A rubber safety edge runs along each side of a driverless vehicle and stops it on contact. The rubber needs a straight holder on the steel skirt.

- The skirt's flat face is 1,740 mm long. Measured from its middle, it has M4 nuts at ±170, ±490 and ±820 mm, and a hole for the edge's lead at +560 mm, all on one line.
- Free height on the skirt: 18 mm below that line and 17 mm above it.
- The rubber profile is 25 mm high. Its foot is 15.4 mm wide and 2.3 mm thick, behind a neck 13.6 mm wide and 2 mm long. It is pressed in from the front and must be replaceable.
- The lead is 5 mm thick.
- Indoor use with floor-cleaning splashes; 120 a year.

The rubber has to snap in along its whole length, which calls for a constant C section. I saw it from extruded 6063-T6 stock. Bending lips this small in sheet over 1.7 m would be hard to keep straight.

The section is 25 mm high, like the rubber, and 9 mm deep with 2 mm walls. Its lips leave a 14 mm mouth: the 13.6 mm neck passes freely, while the 15.4 mm foot must be squeezed in and then holds.

Inside, 5 mm remains between floor and lips. The foot uses 2.3 mm, which leaves 2.7 mm for the 2.2 mm heads of M4 button screws. They can therefore sit under the rubber.

Six 4.5 mm holes match the nuts, and an 8 mm hole passes the lead. At 1,730 mm the rail stops 5 mm short of each end of the skirt. Anodising protects it from splashes.

The part in CadQuery (millimetres):

```python
"""Edge rail. C rail of the contact edge, along X, open toward +Z."""

import cadquery as cq

CLEAR = {3: 3.4, 4: 4.5, 5: 5.5, 6: 6.6, 8: 9, 10: 11, 12: 13.5}
EDGE_L = 1730
EDGE_H = 25
EDGE_RAIL_OUT = 9
EDGE_SCREWS, EDGE_LEAD_X = (-820, -490, -170, 170, 490, 820), 560
SIGNS = (-1, 1)


def bore(d, z0, z1, spots=((0, 0),)):
    """Cylinders to cut away, from z0 to z1."""
    return cq.Workplane("XY").workplane(offset=z0).pushPoints(spots).circle(d / 2).extrude(z1 - z0)


EDGE_WALL, EDGE_LIP, EDGE_LEAD_D = 2, 5.5, 8
EDGE_RAIL = [(s * (EDGE_H / 2 - y), z) for s in SIGNS for y, z in (
    (0, 0), (0, EDGE_RAIL_OUT), (EDGE_LIP, EDGE_RAIL_OUT), (EDGE_LIP, EDGE_RAIL_OUT - EDGE_WALL), (EDGE_WALL, EDGE_RAIL_OUT - EDGE_WALL), (EDGE_WALL, EDGE_WALL))[::s]]

result = (
    cq.Workplane("YZ")
    .polyline(EDGE_RAIL)
    .close()
    .extrude(EDGE_L / 2, both=True)
    .cut(bore(CLEAR[4], 0, EDGE_WALL, [(x, 0) for x in EDGE_SCREWS]))
    .cut(bore(EDGE_LEAD_D, 0, EDGE_WALL, [(EDGE_LEAD_X, 0)]))
)
```
